Please design the drum of an oil make-up tank. It lies level on the frame beside a gas engine and feeds the sump by gravity as oil is used. It must hold at least 20 litres between its ends.

Zero is the middle of the drum's axis.
- Two saddles carry it, cut to a radius of 115 mm. Their plates stand from 210 to 214 mm either side of the middle.
- Flat discs, 3 mm thick and cut to suit the bore, close it. Each is set 5 mm in from the drum's end.
- A band 40 mm wide, with a bore of 230.2 mm, goes round each end.
- The filler neck is a tube 60 mm across. It stands upright at the middle, with its foot 105 mm above the axis.

The cap is vented, so the only pressure is that of the oil. The set stands outdoors in a weather house and is dragged over rough ground. We build 150 sets a year, with one tank each.

A drum can be made from flat sheet without tooling of its own: laser cut, rolled, and closed with one seam weld. It is 2 mm S235, which welds readily to saddles, ends and neck, and is painted as a finished tank.

The saddles fix the outside at 230 mm, so the bore is 226 mm. A length of 520 mm leaves 504 mm between the end discs, and 401 cm2 x 50.4 cm = 20.2 litres. The drum also runs 46 mm past each saddle plate, which leaves room for the 40 mm bands.

Pressure doesn't decide the wall. A full tank has about 0.002 MPa at the bottom, and 0.002 x 113 / 2 = 0.1 MPa in the sheet.

The filler hole is cut while the sheet is flat. The laser cuts square to the sheet, so after rolling the hole's sides lean toward the axis, while the neck goes in straight. The hole is therefore 61 mm straight across the rolled drum, which is 61.8 mm in the flat sheet, but only 60.1 mm along it.

The model, in FreeCAD:

```python
"""Tank shell."""

import FreeCAD as App
import Part
from FreeCAD import Vector

O, Y, Z = Vector(0, 0, 0), Vector(0, 1, 0), Vector(0, 0, 1)
T = 2  # the drum's wall
TANK_D = 230
TANK_L = 520
FILLER_D = 60


def branch_hole(d):
    """For a tube in a drum that lies along X; it is turned below for this one, which lies along Y. The laser cuts square to the sheet, so the hole is wider round the drum."""
    ellipse = Part.Ellipse(Vector(0, d / 2 + 0.5, 0), Vector(d / 2 + 0.05, 0, 0), O)
    return Part.Face(Part.Wire(ellipse.toShape()))


start = Vector(0, -TANK_L / 2, 0)
outer = Part.makeCylinder(TANK_D / 2, TANK_L, start, Y)
inner = Part.makeCylinder(TANK_D / 2 - T, TANK_L, start, Y)
shell = outer.cut(inner)

filler = branch_hole(FILLER_D).rotated(O, Z, 90).extrude(Z * TANK_D)
shell = shell.cut(filler)

result = shell
Part.show(result)
```
